Five cartridge valves on an underwater crawler share one block: left track, lift, pump, auger, right track. 60 a year.

Datum: centre of the top, x right, y rearward. A sealed hood, 300 × 170, covers the top, with a 254 × 124 opening. Its M6 screws are at y ±78 with x ±47.7 and ±143, and at (±143, 0). Its 3 mm ring follows 264 × 134. A circuit board needs M3 threads at x ±23 and ±110, y −4 and 50. Four M8 feet: (±130, ±65).

Valves: M27 × 2, sealed under the head by a 23.6 × 2.9 O-ring in a cone to ISO 6149, coils 40 across, bores 25/23/21/19 to depths 36/55.5/80/104 for return, A, pressure and B. Supply, 95 l/min at 160 bar, and return are G 3/4, on the left. Track lines leave rearward, the others forward: G 3/8, but G 1/2 for the pump, which runs one way.

Crossing drillings and reamed bores make this a milled block, and 6061-T6 keeps it light. Its plan copies the hood's 300 × 170.

The valves stand in one row at y = −35, 50 apart. That leaves 10 between coils and the rear half for the board. In a row, two straight 15.25 drillings feed all five: return 28 deep, pressure 72 deep. They are bored from both ends, so the right-hand ports are plugged. At 95 l/min the oil runs at 8.7 m/s, fast but over a short way.

Work ports lie 50 and 94 deep. The pump's return port lies at 28, straight in the return gallery. A height of 115 leaves over 6 mm under the valve bores.

Each step has a 30° lead-in, so seals aren't cut. The hood ring's groove is 2.3 deep and squeezes the 3 mm cord by 0.7.

CAD program (CadQuery, mm):

```python
"""Manifold."""

import math
import cadquery as cq

SIDES = (-1, 1)
PORT_D, PORT_PITCH, PORT_CORE, PORT_DEPTH = 16.66, 1.337, 15.25, 15  # G 3/8 to ISO 228
MAIN_D, MAIN_PITCH, MAIN_CORE, MAIN_DEPTH = 20.96, 1.814, 19, 17  # G 1/2 to ISO 228, for the pump's motor
SUPPLY_D, SUPPLY_CORE, SUPPLY_DEPTH = 26.44, 24.5, 19  # G 3/4 to ISO 228, for supply and return
BLOCK_L = 300
BLOCK_W = 170
BLOCK_H = 115
VALVES_X, VALVE_Y, VALVE_THREAD = (-100, -50, 0, 50, 100), -35, 27  # left track, lift, pump, auger, right track
CAVITY = ((25, 36), (23, 55.5), (21, 80), (19, 104))  # diameter and depth of each step; the three lower ones are bored and reamed for the seals
CAVITY_THREAD = 19
HEAD_SEAT = 29.4
HEAD_SEAT_DEPTH = 3.1
HEAD_SEAT_ANGLE = 15
LEAD_IN, WORK_BORE = 30, 11  # the cone that leads a seal into its step, in degrees, and the drillings to the work ports of tracks, lift and auger
LEVEL_T, LEVEL_A, LEVEL_P, LEVEL_B = 28, 50, 72, 94  # below the top of the block
BLOCK_FEET, HOOD_SCREWS = (260, 130), (286, 156)
RING_L = 264
RING_W = 134
RING_R = 18
GROOVE_W = 4
GROOVE_DEPTH = 2.3
BOARD_Y = 23
BOARD_HOLES = [(x, y) for x in (-110, -23, 23, 110) for y in (-27, 27)]
COARSE = {3: 0.5, 4: 0.7, 5: 0.8, 6: 1, 8: 1.25, 10: 1.5, 12: 1.75, 16: 2}
TAP_DRILL = {3: 2.5, 4: 3.3, 5: 4.2, 6: 5, 8: 6.8, 10: 8.5, 12: 10.2, 16: 14}
DRILL_POINT = 140


def row(count, pitch, middle=0):
    return [middle + (k - (count - 1) / 2) * pitch for k in range(count)]


def corners(a, b):
    return [(x, y) for x in row(2, a) for y in row(2, b)]


def facing(at, normal, x_dir=(0, 0, 1)):
    return cq.Location(cq.Plane(origin=at, xDir=x_dir, normal=normal))


def on_top(points):
    return [cq.Location(cq.Vector(x, y, 0)) for x, y in points]


def revolved(*points):
    """A solid of revolution about z, from radius and height."""
    return cq.Workplane("XZ").polyline(points).close().revolve(360, (0, 0, 0), (0, 1, 0)).val()


def point_length(d, angle=DRILL_POINT):
    return d / 2 / math.tan(math.radians(angle / 2))


def threaded(d, core, depth, pitch):
    """A blind thread down from the origin; the drill goes three pitches further and ends in its point."""
    drill_depth = depth + 3 * pitch
    return revolved((0, 0), (d / 2, 0), (d / 2, -depth), (core / 2, -depth),
                    (core / 2, -drill_depth), (0, -drill_depth - point_length(core)))


def tapped(d, depth):
    return threaded(d, TAP_DRILL[d], depth, COARSE[d])


def at_places(tool, places):
    return cq.Workplane(obj=cq.Compound.makeCompound([tool.moved(place) for place in places]))


def rounded(length, width, radius):
    return cq.Workplane("XY").rect(length, width).extrude(-GROOVE_DEPTH).edges("|Z").fillet(radius)


HOOD_HOLES = [(x, y) for x in row(4, HOOD_SCREWS[0] / 3) for y in row(2, HOOD_SCREWS[1])] + [(side * HOOD_SCREWS[0] / 2, 0) for side in SIDES]
STANDOFFS = [(x, BOARD_Y + y) for x, y in BOARD_HOLES]
VALVE_FACES = [1 if k in (0, 4) else -1 for k in range(len(VALVES_X))]  # the tracks' ports look rearward
WORK_LEVELS = [(LEVEL_A if x else LEVEL_T, LEVEL_B) for x in VALVES_X]  # the pump runs one way, and its oil goes straight back into the return
WORK_PORTS = [facing((x, face * BLOCK_W / 2, -level), (0, face, 0))
              for x, face, levels in zip(VALVES_X, VALVE_FACES, WORK_LEVELS) for level in levels]
SUPPLY_PORTS = [facing((side * BLOCK_L / 2, VALVE_Y, -level), (side, 0, 0)) for side in SIDES for level in (LEVEL_P, LEVEL_T)]
SMALL_PORTS, MAIN_PORTS = WORK_PORTS[:4] + WORK_PORTS[6:], WORK_PORTS[4:6]
HEAD_SEAT_FOOT = HEAD_SEAT / 2 - HEAD_SEAT_DEPTH * math.tan(math.radians(HEAD_SEAT_ANGLE))  # from this radius it runs into the thread at 45 degrees

manifold = cq.Workplane("XY").rect(BLOCK_L, BLOCK_W).extrude(-BLOCK_H)

# valve cavities: head seat, thread, then the steps with their lead-ins
profile = [
    (0, 0),
    (HEAD_SEAT / 2, 0),
    (HEAD_SEAT_FOOT, -HEAD_SEAT_DEPTH),
    (VALVE_THREAD / 2, -HEAD_SEAT_DEPTH - HEAD_SEAT_FOOT + VALVE_THREAD / 2),
    (VALVE_THREAD / 2, -CAVITY_THREAD),
    (CAVITY[0][0] / 2, -CAVITY_THREAD),
]
for (d, depth), (small, _) in zip(CAVITY, CAVITY[1:]):
    length = (d - small) / 2 / math.tan(math.radians(LEAD_IN))
    profile += [(d / 2, -depth), (small / 2, -depth - length)]
d, depth = CAVITY[-1]
drill = d - 0.25
profile += [  # room under the reamer
    (d / 2, -depth),
    (drill / 2, -depth),
    (drill / 2, -depth - 1),
    (0, -depth - 1 - point_length(drill)),
]
manifold = manifold.cut(at_places(revolved(*profile), on_top([(x, VALVE_Y) for x in VALVES_X])))

# supply and return, right through the block
manifold = manifold.cut(
    cq.Workplane("YZ", origin=(-BLOCK_L / 2, 0, 0))
    .pushPoints([(VALVE_Y, -LEVEL_P), (VALVE_Y, -LEVEL_T)])
    .circle(PORT_CORE / 2)
    .extrude(BLOCK_L)
)
manifold = manifold.cut(at_places(threaded(SUPPLY_D, SUPPLY_CORE, SUPPLY_DEPTH, MAIN_PITCH), SUPPLY_PORTS))

# work ports, drilled from the faces to the valves' axes
for x, face, levels in zip(VALVES_X, VALVE_FACES, WORK_LEVELS):
    manifold = manifold.cut(
        cq.Workplane("XZ", origin=(0, VALVE_Y, 0))
        .pushPoints([(x, -level) for level in levels])
        .circle((WORK_BORE if x else PORT_CORE) / 2)
        .extrude(VALVE_Y - face * BLOCK_W / 2)
    )
manifold = manifold.cut(at_places(threaded(PORT_D, PORT_CORE, PORT_DEPTH, PORT_PITCH), SMALL_PORTS))
manifold = manifold.cut(at_places(threaded(MAIN_D, MAIN_CORE, MAIN_DEPTH, MAIN_PITCH), MAIN_PORTS))

# groove for the sealing ring
groove = rounded(RING_L + GROOVE_W, RING_W + GROOVE_W, RING_R + GROOVE_W / 2).cut(
    rounded(RING_L - GROOVE_W, RING_W - GROOVE_W, RING_R - GROOVE_W / 2)
)
manifold = manifold.cut(groove)

# screw holes
feet = [facing((x, y, -BLOCK_H), (0, 0, -1), (1, 0, 0)) for x, y in corners(*BLOCK_FEET)]
manifold = (
    manifold.cut(at_places(tapped(6, 12), on_top(HOOD_HOLES)))
    .cut(at_places(tapped(3, 7), on_top(STANDOFFS)))
    .cut(at_places(tapped(8, 20), feet))
)

result = manifold
```
